A rocking rear axle has an upright at each end that carries a driven wheel. Taking the wheel's axis as datum, a hydraulic wheel motor passes through the upright with a 150 mm body. Its 245 mm flange is held by six M16 screws on a 210 mm circle and seats on the outer face, 205 mm inboard of the tyre's middle. Two cross plates, 180 mm high, meet the inner face 100 mm in front of and behind the axis, and they finish level with the upright's top. The axle rocks about a pin 177.5 mm above the datum and 450 mm inboard of the tyre's middle. Rocking must end at 3° against a flat plate 298.5 mm above the datum. One wheel may briefly carry 27 kN; the motor adds 670 N m. The floor is 267.5 mm below. Make 12 a year.

The wheel hangs well outboard, so bending sets the section. In a 40 mm plate the load acts 225 mm from the plate's middle: 27 kN × 225 mm = 6.1 kN m. Where the cross plates begin, the top screw's hole leaves 244 mm of the 260 mm width. That gives 93 MPa, moderate for S355 with welds. Beside the motor's bore only 110 mm is left: even if the whole moment passed there, it would be 207 MPa, against a yield of 345 MPa.

The outline is flame-cut. Its lower end is a 130 mm radius about the motor, which backs the whole flange and stays 137 mm off the floor. The seat is then bored and the six holes tapped in one set-up, so they stay true to each other.

The top edge is also the rocking stop. It stands 285.8 mm above the wheel's axis. At 3° its outer corner rises to 108.3 × cos 3° + 245 × sin 3° = 121 mm above the pin, exactly where the plate is.

CAD program (CadQuery, mm):

```python
"""Wheel leg, drawn flat: the wheel's axis is the origin and +Y is up. DECK_Z, SLEW_Z, TABLE_Z, ROCK_Z, AXLE_Z and LEG_TOP are heights above the floor."""

import math
import cadquery as cq

TYRE_D = 535
AXLE_Z = TYRE_D / 2
BOX = 120
DECK_Z = 800
SLEW_PLATE_T = 30
SEAT_DEPTH = 3
SLEW_Z = DECK_Z - BOX - SLEW_PLATE_T
SLEW_H = 50
SLEW_STEP = 10
TABLE_T = 27
TABLE_Z = SLEW_Z + SEAT_DEPTH - SLEW_H - SLEW_STEP - TABLE_T
LEG_X = 205
LEG_T = 40
LEG_W = 260
ROCK = 3
ROCK_Z = 445
LEG_TOP = ROCK_Z + round((TABLE_Z - ROCK_Z - (LEG_X + LEG_T) * math.sin(math.radians(ROCK))) / math.cos(math.radians(ROCK)), 1)  # the top edge stops on the flat plate above it
WHEEL_MOTOR_D = 150
WHEEL_MOTOR_PCD = 210


leg = (
    cq.Workplane("XY")
    .moveTo(-LEG_W / 2, 0)
    .threePointArc((0, -LEG_W / 2), (LEG_W / 2, 0))
    .lineTo(LEG_W / 2, LEG_TOP - AXLE_Z)
    .lineTo(-LEG_W / 2, LEG_TOP - AXLE_Z)
    .close()
    .extrude(LEG_T)
    .faces(">Z")
    .workplane(origin=(0, 0, 0))
    .hole(WHEEL_MOTOR_D)
    .polarArray(WHEEL_MOTOR_PCD / 2, 90, 360, 6)
    .hole(16)
)

result = leg
```
